This is the diving flap at the stern of an underwater vehicle, two a year. Datum: the middle of its hinge line.

It swings ±45° between two booms whose inner faces are at ±240 mm. The wing's rear edge is 29 mm ahead of the hinge, and the boom tips end 125 mm behind it. At each end an 11.85 mm steel stub enters, reaching in to ±199 mm. It runs in a plain bush, whose flange, 20 mm across, stands 1 mm out of the boom's inner face. A 3 mm cross pin, 40 mm long, fixes it at ±218.2 mm. One stub brings the drive's torque.

From each boom an 8 mm pin, 18 mm behind the hinge, sticks out 7 mm. The pins must stop the flap at ±47°.

A wave's slap gives 7.5 N m, through the driven stub or on a stop pin. The flap works to 1000 m and must neither trap air nor hold water when hoisted.

A sealed hollow flap would have to bear 1000 m, and a solid one would put about 1.1 kg more on the stern in air, though not in the sea. So it is hollow and floods. Sintered PA12 makes the closed shape with its inner webs in one piece, without a tool.

The flap is 476.4 mm long, which leaves 1.8 mm to each boom and 0.8 mm to the flange of its bush. A nose of 21 mm radius turns clear of the wing, and the tail ends level with the boom tips. The walls are 3 mm round the nose and grow to about 6 mm toward the tail, with two webs between three bays.

The last 46 mm at each end are solid for stub, cross pin and stop. An arc-shaped groove in each end face rides on the boom's pin. If one pin takes the whole slap, 417 N presses on 8 x 4.4 mm behind the pin's chamfer, or 12 MPa.

Three 8 mm holes run the full length, through webs and ends. Their edges lie 2 mm short of the bays' roof and floor, so with them alone the level flap would trap about 22 cm³ of air and hold as much water. So each bay also has an 8 mm hole through its top and bottom walls, straight above and below the hinge line at 0 and ±129 mm. Air leaves by the upper ones, water by the lower. Tilted, the flap would still keep some of both, so it must stand level when the vehicle is launched and hoisted.

The model, in FreeCAD:

```python
"""Flap. Hollow and flooded, with solid ends for its stubs; z runs along the hinge."""

import math
import FreeCAD as App
import Part
from FreeCAD import Vector

FLAP_X = 1645
BOOM_IN = 240
BOOM_END = 1770
FLOOD_D = 8
SHELL = 3
DOWEL_D = 8
PIN_D = 3
FLAP_HALF, FLAP_NOSE_R, FLAP_TAIL, FLAP_END, FLAP_PIN_IN = 238.2, 21, BOOM_END - FLAP_X, 46, 20
FLAP_FLOODS = [(31, 12), (31, -12), (58, 0)]  # they run the full length, 2 short of the bays' roof and floor
STUB_D = 12
STUB_IN = 199
FLAP_STOP = 47
FLAP_STOP_R = 18
FLAP_STOP_OUT = 7
FLAP_STOP_PLAY = 0.4


def hole(point, way, d, depth):
    """A drill that enters at the point, against the way the surface faces."""
    return Part.makeCylinder(d / 2, depth, point, -way)


def flap_section(wall=0):
    r, tail, edge = FLAP_NOSE_R - wall, FLAP_TAIL - 9 * wall, 1.2 + wall / 2
    # the sides leave the nose along x and curve in to the tail's edge
    drop = r - edge
    side_r = (tail**2 + drop**2) / (2 * drop)
    half = math.asin(tail / side_r) / 2
    mid_x, mid_y = side_r * math.sin(half), r - side_r * (1 - math.cos(half))
    section = [
        Part.Arc(Vector(0, r, 0), Vector(-r, 0, 0), Vector(0, -r, 0)),
        Part.Arc(Vector(0, -r, 0), Vector(mid_x, -mid_y, 0), Vector(tail, -edge, 0)),
        Part.LineSegment(Vector(tail, -edge, 0), Vector(tail, edge, 0)),
        Part.Arc(Vector(tail, edge, 0), Vector(mid_x, mid_y, 0), Vector(0, r, 0)),
    ]
    return Part.Face(Part.Wire([c.toShape() for c in section]))


def stop_groove():
    end = math.radians(FLAP_STOP) - FLAP_STOP_PLAY / FLAP_STOP_R
    w = DOWEL_D / 2 + FLAP_STOP_PLAY
    r_in, r_out = FLAP_STOP_R - w, FLAP_STOP_R + w
    c, s = math.cos(end), math.sin(end)
    tip_x, tip_y = FLAP_STOP_R * c - w * s, FLAP_STOP_R * s + w * c
    groove = [
        Part.Arc(Vector(r_out * c, -r_out * s, 0), Vector(r_out, 0, 0), Vector(r_out * c, r_out * s, 0)),
        Part.Arc(Vector(r_out * c, r_out * s, 0), Vector(tip_x, tip_y, 0), Vector(r_in * c, r_in * s, 0)),
        Part.Arc(Vector(r_in * c, r_in * s, 0), Vector(r_in, 0, 0), Vector(r_in * c, -r_in * s, 0)),
        Part.Arc(Vector(r_in * c, -r_in * s, 0), Vector(tip_x, -tip_y, 0), Vector(r_out * c, -r_out * s, 0)),
    ]
    return Part.Face(Part.Wire([g.toShape() for g in groove]))


bay = (2 * (FLAP_HALF - FLAP_END) - 2 * SHELL) / 3
flap = flap_section().translated(Vector(0, 0, -FLAP_HALF)).extrude(Vector(0, 0, 2 * FLAP_HALF))
for z in (-bay - SHELL, 0, bay + SHELL):
    flap = flap.cut(flap_section(SHELL).translated(Vector(0, 0, z - bay / 2)).extrude(Vector(0, 0, bay)))
    # the air leaves at the bay's roof, the water at its floor
    flap = flap.cut(hole(Vector(0, FLAP_NOSE_R + 1, z), Vector(0, 1, 0), FLOOD_D, 2 * FLAP_NOSE_R + 2))
for x, y in FLAP_FLOODS:
    flap = flap.cut(Part.makeCylinder(FLOOD_D / 2, 2 * FLAP_HALF, Vector(x, y, -FLAP_HALF)))
for s in (1, -1):
    flap = flap.cut(hole(Vector(0, 0, s * FLAP_HALF), Vector(0, 0, s), STUB_D, FLAP_HALF - STUB_IN + 1))
    groove = stop_groove().translated(Vector(0, 0, s * BOOM_IN))
    flap = flap.cut(groove.extrude(Vector(0, 0, -s * (FLAP_STOP_OUT + 1.5))))
    pin = Vector(0, FLAP_NOSE_R + 1, s * (FLAP_HALF - FLAP_PIN_IN))
    flap = flap.cut(hole(pin, Vector(0, 1, 0), PIN_D, 2 * FLAP_NOSE_R + 2))

result = flap
Part.show(result)
```
